Five leads enter a servo motor through a slot in its aluminium housing, and vibration would chafe them on the metal. Line the slot.

The slot is 26 mm across the motor and 17 mm along it, with 5 mm corners. The wall is 9 mm thick at the middle and about 10 mm at the ends of the slot's width. At the outer surface, the front and rear edges have a step 1.2 mm wide and 1.1 mm deep. A gasket and riser close over that surface, so nothing may stand above it. Inside, windings and a bearing bracket come close, so nothing may hang below the wall either.

Three leads are 4 mm thick and two are 2 mm. Inside, the thick ones turn off sideways, past the ends of the slot's width. The lining is pushed in by hand from outside and must stay put unaided. Warm, oily air, up to 100 °C. 4,000 a year.

Pushed in by hand and held by its own grip, the lining has to be elastic, and NBR stands the oil. It is moulded 0.2 mm oversize all round, so it wedges in the slot.

Its body lines the wall to its full depth without hanging below it. For that, its underside is curved to the housing's bore, 80 mm in radius: the body is 9 mm deep at the middle and 10 mm at the ends of the slot's width. A flat underside, 9 mm deep throughout, would leave about 1 mm of wall bare at those ends, just where the thick leads turn off sideways, and they could chafe on the metal edge. Lips along the front and rear edges drop into the housing's steps. They are 1.1 mm thick, so they finish flush with the surface, and they stop the bush from being pushed through.

The opening is 23.8 x 14.8 mm at the top, ample for five leads, with rubber about 1.3 mm thick round it. Outside and opening taper by 1°, which frees the part from its mould and helps it start into the slot. It is pressed and cured from a weighed charge in a shut mould.

The model, in CadQuery:

```python
"""Lead bush. Lines the housing's slot through the whole depth of the wall"""

import cadquery as cq

DRAFT = 1.0
RUBBER_GRIP = 0.2  # oversize of rubber that is pushed into a hole
LEAD_SLOT_W = 26.0
LEAD_SLOT_L = 17.0
LEAD_SLOT_R = 5.0
HOUSING_HALF, REAR_BORE = 89.0, 160.0  # from the motor's axis to the housing's outer surface, and the bore round that axis
BUSH_WALL, BUSH_LIP, BUSH_L = 1.1, 1.2, 10.5  # the length is before the underside is cut to the bore


def plug(grow, lip, depth):
    profile = (
        cq.Sketch()
        .rect(LEAD_SLOT_W + 2 * grow, LEAD_SLOT_L + 2 * (grow + lip))
        .vertices()
        .fillet(LEAD_SLOT_R + grow)
    )
    return cq.Workplane("XY").placeSketch(profile).extrude(-depth, taper=DRAFT)


bush = (
    plug(RUBBER_GRIP, BUSH_LIP - RUBBER_GRIP, BUSH_WALL)
    .union(plug(RUBBER_GRIP, 0, BUSH_L))
    .cut(plug(-BUSH_WALL, 0, BUSH_L))
)

# underside flush with the housing's bore
bore = (
    cq.Workplane("XZ")
    .center(0, -HOUSING_HALF)
    .circle(REAR_BORE / 2)
    .extrude(LEAD_SLOT_L, both=True)
)

result = bush.cut(bore)
```
